- Three upright strips meet at the root corner of a small flapping wing. This part ties their top edges together, as the wing's frame ties their feet.
- Datum: the corner point, 1.8 mm above the frame. Angles are measured from the span, positive toward the trailing edge.
- Leading spar: 1.0 mm thick, at −3°, starting 0.25 mm inboard of the corner.
- Long rib: 0.15 mm thick, at 43°. Short rib: 0.15 mm thick, at 92°. Each has a tab 0.8 mm long and 0.15 mm high on its top edge, centred 2 mm from the corner.
- Load: the air's 0.065 N acts 43.5 mm out from the corner, and reverses at 25 Hz.
- 40 a year.

With only their feet held, the three strips could lean and work loose at the corner. A plate on top closes the joint into a shallow box. The air's moment is 0.065 × 43.5 = 2.8 N mm; with plate and frame 1.95 mm apart, the plate sees at most about 1.5 N in its own plane. Phenolic laminate of 0.15 mm, laser-cut, is enough.

The outline is a four-sided patch that reaches 3 mm along each strip. Its front edge is flush with the spar's front face, so nearly the full width of the spar's end is glued, about 3 mm²: 1.5 N on that is about 0.5 MPa.

The ribs are too thin for a sound butt joint, so their tabs come up through slots of 0.2 × 0.85 mm. They don't set the angles between the strips: 0.05 mm of play on a 0.8 mm tab lets a rib turn by over 3° either way, and the spar has no slot. The angles are set at the feet, on the frame, before the plate goes on. Beyond the short rib the plate runs on by 0.35 mm, which keeps that slot closed.

The model, in build123d:

```python
"""Corner gusset.

x runs out along the span, y toward the trailing edge. The corner point is at (9.5, -5.2), and z = 0 is the middle of the plate, 0.075 mm above the datum.
"""

from math import atan2, cos, degrees, radians, sin
from build123d import *

SHEET = 0.15  # panels, frames and ribs
THICK = 0.5
WOOD = 1
GLUE = 0.05  # play of a slot
LUG_HEIGHT = 1.3
WING_CORNER = (9.5, -5.2)
DEPTH = 1.8
GUSSET_REACH, GUSSET_TAB, RIB_TAB = 3, 2, 0.8  # a gusset on top joins the three that meet at the corner
STIFFENERS = {  # from, to, thickness, heights along it, tabs in the frame
    "edge": (WING_CORNER, (64.4, -8), WOOD, ((GUSSET_REACH, DEPTH), (38, 1.4), (55, 0.3)), ()),
    "inner": (WING_CORNER, (37.9, 21.5), SHEET, ((8.5, DEPTH), (13, 1.1), (39, 0.3)), (4, 24)),
    "outer": ((46.1, -7.3), (65.2, 11.8), SHEET, ((2, 1.3), (27, 0.3)), (5, 19)),
    "root": ((2.8, 3.2), (15, -0.1), THICK, ((0, LUG_HEIGHT), (3, DEPTH), (8, DEPTH), (12, 1.4)), ()),
    "chord": (WING_CORNER, (9.3, 1.45), SHEET, ((GUSSET_REACH, DEPTH), (6, 1.4)), (3,)),  # closes the triangle at the root
}


def heading(a, b):
    return degrees(atan2(b[1] - a[1], b[0] - a[0]))


def step(point, length, angle):
    return (point[0] + length * cos(radians(angle)), point[1] + length * sin(radians(angle)))


def shape(points, radius=0, mode=Mode.ADD):
    face = Face(Wire.make_polygon([(x, y, 0) for x, y in points]))
    face = face if face.normal_at().Z > 0 else -face
    add(face.fillet_2d(radius, face.vertices()) if radius else face, mode=mode)


def bar(a, b, first, last, mode=Mode.ADD, past=0):
    """A strip from a to b, and on past both, that tapers from one width to the other."""
    a, b, side = step(a, -past, heading(a, b)), step(b, past, heading(a, b)), heading(a, b) + 90
    shape([step(a, first / 2, side), step(a, -first / 2, side), step(b, -last / 2, side), step(b, last / 2, side)], mode=mode)


def plate(sketch, thickness=SHEET):
    with BuildPart() as part:
        extrude(sketch.sketch, thickness / 2, dir=(0, 0, 1), both=True)
    return part.part


def tab_slot(name, at):
    a, b, thickness, *_ = STIFFENERS[name]
    bar(*(step(a, at + way * RIB_TAB / 2, heading(a, b)) for way in (-1, 1)), thickness + GLUE, thickness + GLUE, Mode.SUBTRACT, GLUE / 2)


edge, inner, chord = (heading(*STIFFENERS[name][:2]) for name in ("edge", "inner", "chord"))
with BuildSketch() as sketch:
    front = [step(step(WING_CORNER, reach, edge), WOOD / 2, edge - 90) for reach in (-0.4, GUSSET_REACH)]
    shape([*front, step(WING_CORNER, GUSSET_REACH, inner), step(step(WING_CORNER, GUSSET_REACH, chord), 0.35, chord + 90)])
    for name in ("inner", "chord"):
        tab_slot(name, GUSSET_TAB)

result = plate(sketch)
```
